- Upright bar that steers a drone's 22 litre tank down onto its outlet socket and keeps it from shifting. Two per aircraft, 4,000 a year.
- Datum: middle of the bar's foot; x toward the side beam, z up.
- Side beam: its face at x = 10 runs from z = 157 to 217, with 5.5 mm holes at z = 163 and 211.
- Pump carrier: a plate under z = 0 with a 5.5 mm hole on the datum. The bars help to carry its 1.5 kg.
- Tank: polyethylene, with a groove 25.6 mm wide and 20.8 deep from the beam's face, its inner corners rounded to 2 mm. Its wider body comes to rest at z = 226.
- Tank lock: an M12×1.5 plunger at z = 133, reached from the beam's side, its pin passing out at −x.
- The tank pushes sideways with up to 235 N in a hard landing.
- Pesticide and wash water run over it.

The tank slides on this bar at every refill, wet with chemicals, so I use acetal: it slides well on polyethylene, does not rust and takes threads. A plain 20 × 24 mm section leaves 0.8 mm in the groove on each working face and needs only sawing from bar and chamfering.

The top is sawn at 15°, high at the beam and low toward the tank, so that a tank set down off centre slides into place. It ends at z = 221.7, 4 mm below the tank's body.

The threads are cut straight into the plastic. Two M5 holes go through all 20 mm for the beam's screws, and one goes 16 mm up from the foot for the carrier. The M12 thread also runs the full 20 mm and leaves 6 mm of bar on each side of it, or 4 mm at the face toward the tank, where the edges are chamfered. The side push of 235 N should be carried over a long face, but sharp edges would dig into the groove's 2 mm corners after 0.4 mm of sideways play, before the 0.8 mm gap closes. So the two upright edges toward the tank have 2 mm chamfers, which stay clear of those corners; the faces bear and the pressure stays low.

CAD program (build123d, mm):

```python
"""Guide. A bar that runs in the tank's groove; +X lies on the side beam, and its top slopes as a lead-in."""

import math
from build123d import *

ARM_Z = 282
LEAD_IN = 0.4
PITCH = {3: 0.5, 4: 0.7, 5: 0.8}
RIB_Z = 24
GUIDE_T = 20
GUIDE_W = 24
GUIDE_TOP = 314
GUIDE_LEAD = 15
GUIDE_CHAMFER = 2  # keeps the edges toward the tank out of the groove's rounded corners
CATCH_Z = 228
CATCH_THREAD = 12
CARRIER_Z = 95


def tan(angle):
    return math.tan(math.radians(angle))


def inset(points, by):
    """A polygon with each side moved inward."""
    pts = [Vector(*p) for p in points]
    turn = math.copysign(1, sum(a.cross(b).Z for a, b in zip(pts, pts[1:] + pts[:1])))
    out = []
    for a, b, c in zip(pts[-1:] + pts, pts, pts[1:] + pts[:1]):
        m, n = (Vector(0, 0, turn).cross(d).normalized() for d in (b - a, c - b))
        out.append(tuple(b + (m + n) * (by / (1 + m.dot(n))))[:2])
    return out


def outline(points, radii=0):
    """A face with these corners, rounded by one radius or by one each."""
    pts = [Vector(*p) for p in points]
    radii = radii if isinstance(radii, (list, tuple)) else [radii] * len(pts)
    corners = []
    for a, b, c, r in zip(pts[-1:] + pts, pts, pts[1:] + pts[:1], radii):
        u, v = (a - b).normalized(), (c - b).normalized()
        half = math.acos(u.dot(v)) / 2
        corners.append((b + u * (r / math.tan(half)), b + (u + v).normalized() * (r / math.sin(half) - r), b + v * (r / math.tan(half))) if r else (b,))
    edges = []
    for here, ahead in zip(corners, corners[1:] + corners[:1]):
        edges += [Edge.make_three_point_arc(*here)] if len(here) > 1 else []
        edges.append(Edge.make_line(here[-1], ahead[0]))
    return Face(Wire(edges))


def prism(plane, points, start, end, draft=0, radius=0, true_at=None):
    """The outline drawn on the plane, from start to end along its normal and narrowing that way by the draft."""
    datum = start if true_at is None else true_at
    faces = [plane.offset(h) * outline(inset(points, (h - datum) * tan(draft)), radius and radius - (h - datum) * tan(draft)) for h in (start, end)]
    with BuildPart(mode=Mode.PRIVATE) as solid:
        loft(faces, ruled=True) if draft else extrude(faces[0], end - start, dir=plane.z_dir)
    return solid.part


def turned(profile, plane=Plane.XY, radii=0):
    """A profile of (radius, height) revolved about the plane's normal."""
    return Solid.revolve(plane * (Plane.XZ * outline(profile, radii)), 360, Axis(plane.origin, plane.z_dir))


def cut(*tools):
    add(list(tools), mode=Mode.SUBTRACT)


def bores(holes):
    """Drilled holes from a table of (mouth, way, diameter, depth, kind); a tapped hole keeps its drill's end."""
    out = []
    for at, way, d, depth, kind in holes:
        plane, r = Plane(origin=at, z_dir=way), d / 2
        if kind == "tapped blind":
            core, end = r - PITCH[d] / 2, depth + 3 * PITCH[d]
            out.append(turned([(0, 0), (r, 0), (r, depth), (core, depth), (core, end), (0, end + 0.6 * core)], plane))
        elif kind == "chamfer":
            out.append(turned([(0, 0), (r + depth, 0), (r - depth, 2 * depth), (0, 2 * depth)], plane))
        else:
            sink = {"reamed": LEAD_IN, "blind": LEAD_IN, "tapped sunk": 1.25 * r}.get(kind)
            mouth = [(r + sink, 0), (r, sink)] if sink else [(r, 0)]
            out.append(turned([(0, 0), *mouth, (r, depth), (0, depth + 0.6 * r * (kind == "blind"))], plane))
    return out


RIBS = (ARM_Z + RIB_Z, ARM_Z - RIB_Z)
GUIDE_L = GUIDE_TOP - CARRIER_Z
GUIDE_HOLES = [*(((GUIDE_T / 2, 0, z - CARRIER_Z), (-1, 0, 0), 5, GUIDE_T, "tapped") for z in RIBS), ((0, 0, 0), (0, 0, 1), 5, 16, "tapped blind"),
               ((GUIDE_T / 2, 0, CATCH_Z - CARRIER_Z), (-1, 0, 0), CATCH_THREAD, GUIDE_T, "tapped fine")]

x, lead = GUIDE_T / 2, GUIDE_T / 2 * tan(GUIDE_LEAD)
with BuildPart() as guide:
    add(prism(Plane.XZ, [(-x, 0), (x, 0), (x, GUIDE_L + lead), (-x, GUIDE_L - lead)], -GUIDE_W / 2, GUIDE_W / 2))
    chamfer(guide.edges().filter_by(Axis.Z).group_by(Axis.X)[0], GUIDE_CHAMFER)
    cut(*bores(GUIDE_HOLES))

result = guide.part
```
